- Closes the gap along each side edge of a truck's removable centre cover, against dust and rattle. Two per truck, 100 a year.
- The cover's edge lies 216 mm from the truck's centreline; a flat plastic cheek stands at 217 mm and rises past the cover's outer skin.
- The cover's outline from the side, in mm forward of the rear wall and over the floor: (553, 312), (553, 1070), (345, 1283), (215, 1283), (2, 1250). Its bends have an outside radius of 18 mm.
- The cover's outer skin is free along its edges, except for 20 mm at both ends of that outline.
- The cheek is light plastic and must not be pushed out of place.
- The cover is lifted off for service, sliding along the cheeks.

A straight strip bent round the cover would buckle at the corners. So I cut the seal flat from 8 mm foam sheet, already in the cover's outline, with inner corners of 18 mm that fit its bends. The same piece serves both sides.

The sheet's thickness lies across the truck. About 5 mm of it is stuck on the cover's skin and 3.1 mm stands out past the edge. The gap is 1 mm, so the foam is squeezed by 2.1 mm, about a quarter. That leaves some reach if the cheek stands a little further off.

The strip is 6 mm wide and about 1.36 m long. Soft semi-closed EPDM presses with about 5 kPa at this squeeze, which makes 6 mm × 1,360 mm × 5 kPa = 41 N along the whole edge. That is gentle enough for the cheek and lets the cover slide out.

The part in build123d (millimetres):

```python
"""Crest seal, lying flat.

x runs toward the truck's rear, and the front face of the rear wall is at x = -105; y is the height over the floor, and z goes through the sheet.
"""

from build123d import *

MAST_DEEP = 100
WALL_T = 5
BAY_REAR = -MAST_DEEP - WALL_T
CREST_SEAL = 6
SEAL_T = 8
COVER_T = 2
COVER_R = 16
COVER = [(-687, 283), (-658, 312), (-658, 1070), (-450, 1283), (-320, 1283), (BAY_REAR - COVER_T, 1250)]  # the centre cover from the side
RIB_SET_BACK = 20


def outline(corners):
    """A face through corners (x, y) or (x, y, radius)."""
    if sum(a[0] * b[1] - a[1] * b[0] for a, b in zip(corners, [*corners[1:], corners[0]])) < 0:
        corners = corners[::-1]
    face = Face(Wire.make_polygon([c[:2] for c in corners]))
    for x, y, radius in (c for c in corners if len(c) == 3):
        face = face.fillet_2d(radius, [face.vertices().sort_by_distance((x, y, 0))[0]])
    return face


def headings(line):
    """For each corner of a line, the ways in which it is reached and left."""
    ways = [(Vector(b) - Vector(a)).normalized() for a, b in zip(line, line[1:])]
    return list(zip([ways[0], *ways], [*ways, ways[-1]]))


def left_of(line, t):
    return [tuple(Vector(p) + Vector(-u.Y - v.Y, u.X + v.X) * (t / (1 + u.dot(v))))[:2] for p, (u, v) in zip(line, headings(line))]


def folded(line, t, r):
    """The section of a sheet t thick that lies left of line and is bent to the inside radius r at each corner."""
    here, there = [], []
    for p, q, (u, v) in zip(line, left_of(line, t), headings(line)):
        turn = u.cross(v).Z
        here.append((*p, r + t * (turn > 0)) if abs(turn) > 1e-6 else p)
        there.append((*q, r + t * (turn < 0)) if abs(turn) > 1e-6 else q)
    return outline(here + there[::-1])


COVER_FRONT = COVER[1][0]
TAIL_SLOPE = (Vector(COVER[5]) - Vector(COVER[4])).normalized()
COVER_RUN = [(COVER_FRONT, COVER[1][1] + RIB_SET_BACK), *COVER[2:5], tuple(Vector(COVER[5]) - TAIL_SLOPE * RIB_SET_BACK)[:2]]

with BuildPart() as seal:
    extrude(folded(COVER_RUN, CREST_SEAL, COVER_R + COVER_T), SEAL_T, dir=(0, 0, 1))

result = seal.part
```
